Design the lower half of a small aircraft's left outer wing; 60 a year, as light as possible. From the nose, x runs to the left tip, y aft, z up. The panel spans x = 188 to 500, with 21° leading-edge sweep, 39 mm tip radius and its rear edge at y = 252. At x = 188 it is glued to a 12 mm deep body face with 3 mm locating holes at y = 100 and 238, z = -6, and a 10.5 mm opening at y = 215, z = 0 for the elevon's shaft and a bush's flange. The upper half is glued on at z = 0. Carbon tubes lie in that plane: 6 mm, swept 15° from y = 75 at the centre, and 4 mm at y = 195. An elevon turns ±25° about y = 215, z = 0, from x = 200 to 460, its nose radius 15 mm, falling to 11 mm at x = 290. Its root shaft needs two 5.5 mm bushes, its tip a 4.5 mm bush and a pin with a 5 mm head, put in from outside. Lift is 10 N at x = 325.

The tubes carry the bending, so this half only has to hold them, keep its shape and carry the hinge. I sinter it in PA12 with 0.7 mm walls. Ribs at x = 255, 325 and 395 and a web under the swept tube end in saddles bored 0.2 mm over the tubes, for glue.

Both hinge lugs stand whole on this half, so no glue line crosses a bush. The root lug is 12 mm across and 10 mm long, with a bush in each end. Sintered bores aren't true enough for a press fit, so the seats are reamed 0.03 mm under the bushes. Sintered at that finished size, 5.47 and 4.47 mm, they would leave the reamer nothing sure to cut, so the program draws them at 5 mm in the root lug and 4 mm in the tip lug: 0.47 mm on the diameter is left to ream. A 5.8 mm bore through the tip lets in the reamer, then the pin and its key.

The elevon's cove is 0.8 mm thick and leaves a 0.7 mm gap, but 2 mm at the root end, where the elevon floats. A lip stands 3 mm up inside the leading edge to give the upper half a lap to glue to, and 2.4 mm pegs place both joints while the glue sets.

The part in CadQuery (millimetres):

```python
"""Left lower wing."""

import math
import cadquery as cq

HALF_SPAN = 500
SWEEP = 21
NOSE_R = 25
TIP_R = 39
CHORD = 252
SHELL_EDGE_R = 3
BELLY_HALF = 188
UNDER_ROWS = [(180, 12.5), (BELLY_HALF, 12), (250, 9.5), (310, 8), (400, 8), (505, 8)]  # x, depth
TUBE_END = 289
WALL = 0.7  # the thinnest that sintered nylon bears, since each gram aft costs trim weight
STOUT_WALL = 0.8  # the elevon's cove
LEDGE = 2.5  # width of the glue land along the trailing edge
LAP = 3  # glue lip of the wings
GLUE = 0.2  # on the diameter of bonded seats
WING_RIBS = (255, 325, 395)
WING_PEGS = [(WING_RIBS[0], 170), (461, 192)]
ROOT_PEGS = [(100, -6), (238, -6)]  # y, z
PEG_D, PEG_BOSS_D = 2.4, 5.2  # they only place the halves while the glue sets
PEG_H = 3
SPAR_D = 6
SPAR_LENGTH = 410
SPAR_Y = 75  # where the two main spars' axes meet
SPAR_SWEEP = 15
REAR_SPAR_D = 4
REAR_SPAR_LENGTH = 800
REAR_SPAR_Y = 195
JOINER_LEG = 40
JOINER_R = 32
SADDLE = (3, 9)
HINGE_Y = 215
ELEVON_ROOT, ELEVON_TIP = 200, 460
ELEVON_NOSE = [(ELEVON_ROOT, 15), (290, 11), (ELEVON_TIP, 11)]  # x, radius about the hinge
ELEVON_GAP = 0.7
ROOT_GAP = 2  # the tip pin alone places the elevon; here it floats by more than the two prints' lengths stray
SHAFT_D = 4
TIP_SHOULDER = (3, 6)  # the tip pin is a shoulder screw
BUSH = (SHAFT_D, 5.5, 4, 9.5)  # flanged plain bush: bore, outside, length, flange
TIP_BUSH = (TIP_SHOULDER[0], 4.5, 5, 7.5)
BUSH_FLANGE_T, BUSH_PRESS = 0.75, 0.03  # the seats are reamed so much under size
REAM_STOCK = 0.47  # on the diameter; the seats are sintered at 5 and 4 mm
END_PLAY = 0.5  # on each side of the tip bush
LUG_D, TIP_LUG_D = 12, 10
GUIDE_D = 5.8  # the way of the reamer, the tip pin and its key through the wing's tip
TAN, COS, SIN = (f(math.radians(SWEEP)) for f in (math.tan, math.cos, math.sin))
APEX_Y = NOSE_R - NOSE_R / COS
TIP_X = HALF_SPAN - TIP_R
TIP_Y = APEX_Y + TIP_X * TAN + TIP_R / COS
SPAR_SLOPE = math.tan(math.radians(SPAR_SWEEP))
ROOT_SEAT = ELEVON_ROOT - ROOT_GAP - END_PLAY
TIP_SEAT = ELEVON_TIP + END_PLAY + BUSH_FLANGE_T
TIP_LUG_END = ELEVON_TIP + END_PLAY + TIP_BUSH[2]
TALL = 60  # reaches past the thickest section


def spar_y(x):
    return SPAR_Y + abs(x) * SPAR_SLOPE


def thinned(rows, wall):
    """The rows of a profile, less a wall that is measured square to it."""
    near = [(rows[max(k - 1, 0)], rows[min(k + 1, len(rows) - 1)]) for k in range(len(rows))]
    return [(x, z - wall * math.hypot(1, (b[1] - a[1]) / (b[0] - a[0]))) for (x, z), (a, b) in zip(rows, near)]


def box(x0, x1, y0, y1, z0, z1):
    return cq.Workplane("XY", origin=(x0, y0, z0)).box(x1 - x0, y1 - y0, z1 - z0, centered=False)


def planform(inset, bottom=-TALL, top=TALL):
    """Leading edge and round tip of the left wing; the trailing edge is cut from it."""
    tip, nose = TIP_R - inset, NOSE_R - inset
    front, back = ((TIP_X + tip * SIN, TIP_Y + way * tip * COS) for way in (-1, 1))
    return (
        cq.Workplane("XY", origin=(0, 0, bottom))
        .moveTo(nose * SIN, NOSE_R - nose * COS)
        .lineTo(*front)
        .threePointArc((TIP_X + tip, TIP_Y), back)
        .lineTo(0, back[1] + back[0] * TAN)
        .close()
        .extrude(top - bottom)
    )


def wing_underside(inset=0):
    rows = [(x, -depth) for x, depth in thinned(UNDER_ROWS, inset)]
    body = (
        cq.Workplane("XZ")
        .moveTo(*rows[0])
        .spline(rows[1:], includeCurrent=True)
        .lineTo(rows[-1][0], inset)
        .lineTo(rows[0][0], inset)
        .close()
        .extrude(-TUBE_END)
        .intersect(planform(inset))
    )
    # the edges that run round the planform
    body = body.faces("<Z").edges("not(<X or >Y)").fillet(SHELL_EDGE_R - inset)
    body = body.intersect(box(BELLY_HALF + inset, HALF_SPAN + 1, 0, CHORD - inset, -TALL, TALL))
    if inset:  # glue land along the trailing edge
        body = body.cut(box(0, HALF_SPAN, CHORD - LEDGE, CHORD, -inset, TALL))
    return body


def elevon_space(grow):
    """What the left elevon takes from the wing: its round nose and all behind the hinge."""
    ends = [ELEVON_ROOT - grow - (ROOT_GAP - ELEVON_GAP), ELEVON_NOSE[1][0], ELEVON_TIP + grow]
    nose = [(x, r + grow) for x, (_, r) in zip(ends, ELEVON_NOSE)]
    return (
        cq.Workplane("XZ", origin=(0, HINGE_Y, 0))
        .polyline([(ends[0], 0), (ends[-1], 0), *nose[::-1]])
        .close()
        .revolve(180, (0, 0, 0), (1, 0, 0))
        .union(box(ends[0], ends[-1], HINGE_Y, TUBE_END, -TALL, TALL))
    )


def spar_seats(play):
    way = cq.Vector(1, SPAR_SLOPE, 0).normalized()
    start = cq.Vector(0, SPAR_Y, 0) + way * (JOINER_LEG + JOINER_R)
    main = (
        cq.Workplane(cq.Plane(origin=start, xDir=(0, 0, 1), normal=way))
        .circle((SPAR_D + play) / 2)
        .extrude(SPAR_LENGTH - JOINER_LEG)
    )
    rear = (
        cq.Workplane("YZ", origin=(0, REAR_SPAR_Y, 0))
        .circle((REAR_SPAR_D + play) / 2)
        .extrude(REAR_SPAR_LENGTH / 2 + 1)
    )
    return main.union(rear)


def saddle_places(stations):
    return [(x, y) for x in stations for y in (spar_y(x), REAR_SPAR_Y)]


def wing_frame():
    """Ribs, shear web, spar saddles and peg bosses of the left wing, as tall as can be."""
    web_start, web_end = BELLY_HALF, WING_RIBS[-1]
    web_x = (web_start + web_end) / 2
    ribs = (
        cq.Workplane("XY")
        .pushPoints([(x, HINGE_Y / 2) for x in (*WING_RIBS, ELEVON_TIP + ELEVON_GAP + WALL / 2)])
        .box(WALL, HINGE_Y, 2 * TALL)
    )
    web = (
        cq.Workplane("XY", origin=(web_x, spar_y(web_x), 0))
        .transformed(rotate=(0, 0, SPAR_SWEEP))
        .box((web_end - web_start) * math.hypot(1, SPAR_SLOPE), WALL, 2 * TALL)
    )
    saddles = (
        cq.Workplane("XY")
        .pushPoints(saddle_places((BELLY_HALF + SADDLE[0] / 2, *WING_RIBS)))
        .box(*SADDLE, 2 * TALL)
    )
    bosses = (
        cq.Workplane("XY", origin=(0, 0, -TALL))
        .pushPoints(WING_PEGS)
        .circle(PEG_BOSS_D / 2)
        .extrude(2 * TALL)
    )
    return ribs.union(web).union(saddles).union(bosses)


def hinge_lugs():
    """They stand up from the lower wing: a long one for the shaft's two bushes, and one for the tip bush."""
    root, tip = (
        cq.Workplane("YZ", origin=(start, HINGE_Y, 0)).circle(d / 2).extrude(end - start)
        for start, end, d in (
            (BELLY_HALF, ELEVON_ROOT - ROOT_GAP, LUG_D),
            (ELEVON_TIP + ELEVON_GAP, TIP_LUG_END, TIP_LUG_D),
        )
    )
    return root.union(tip)


def bush_seats():
    """Where each bush's flange lies, the way that it faces, the bush, and the depth of its seat."""
    lug = ROOT_SEAT - BELLY_HALF
    return [(BELLY_HALF, -1, BUSH, lug / 2), (ROOT_SEAT, 1, BUSH, lug / 2), (TIP_SEAT, -1, TIP_BUSH, TIP_LUG_END - TIP_SEAT)]


def bush_bore(x, way, d, flange, depth):
    """Room for the flange, and a bore with a lead-in, to subtract."""
    return (
        cq.Workplane(cq.Plane(origin=(x, HINGE_Y, 0), xDir=(way, 0, 0), normal=(0, 0, 1)))
        .polyline([
            (BUSH_FLANGE_T, 0),
            (BUSH_FLANGE_T, flange / 2 + 0.2),
            (0, flange / 2 + 0.2),
            (0, d / 2 + 0.3),
            (-0.3, d / 2),
            (-depth, d / 2),
            (-depth, 0),
        ])
        .close()
        .revolve(360, (0, 0, 0), (1, 0, 0))
    )


def tip_guide(d):
    return cq.Workplane("YZ", origin=(TIP_LUG_END, HINGE_Y, 0)).circle(d / 2).extrude(TIP_R)


def make_left_lower_wing():
    room = (
        wing_underside(WALL)
        .cut(elevon_space(ELEVON_GAP + STOUT_WALL))
        .cut(tip_guide(GUIDE_D + 2 * WALL))
        .cut(wing_frame())
    )
    lip = (
        planform(WALL / 2, -1.2, 0)
        .union(planform(WALL + GLUE, 0, LAP))
        .cut(planform(2 * WALL + GLUE))
        .intersect(box(BELLY_HALF + 2, HALF_SPAN, 0, CHORD - LEDGE - 1, -TALL, TALL))
    )
    guide = tip_guide(GUIDE_D + 2 * WALL).intersect(planform(WALL + GLUE))
    wing_pegs = (
        cq.Workplane("XY")
        .pushPoints(WING_PEGS)
        .circle(PEG_D / 2)
        .extrude(PEG_H)
        .faces(">Z")
        .edges()
        .chamfer(0.5)
    )
    root_pegs = (
        cq.Workplane("YZ", origin=(BELLY_HALF, 0, 0))
        .pushPoints(ROOT_PEGS)
        .circle(PEG_D / 2)
        .extrude(-PEG_H)
        .faces("<X")
        .edges()
        .chamfer(0.5)
    )
    wing = (
        wing_underside()
        .cut(elevon_space(ELEVON_GAP))
        .cut(room)
        .union(lip)
        .union(guide)
        .union(hinge_lugs())
        .union(wing_pegs)
        .union(root_pegs)
    )
    for x, way, (_, d, _, flange), depth in bush_seats():
        wing = wing.cut(bush_bore(x, way, d - BUSH_PRESS - REAM_STOCK, flange, depth))
    return wing.cut(spar_seats(GLUE)).cut(tip_guide(GUIDE_D))


result = make_left_lower_wing()
```
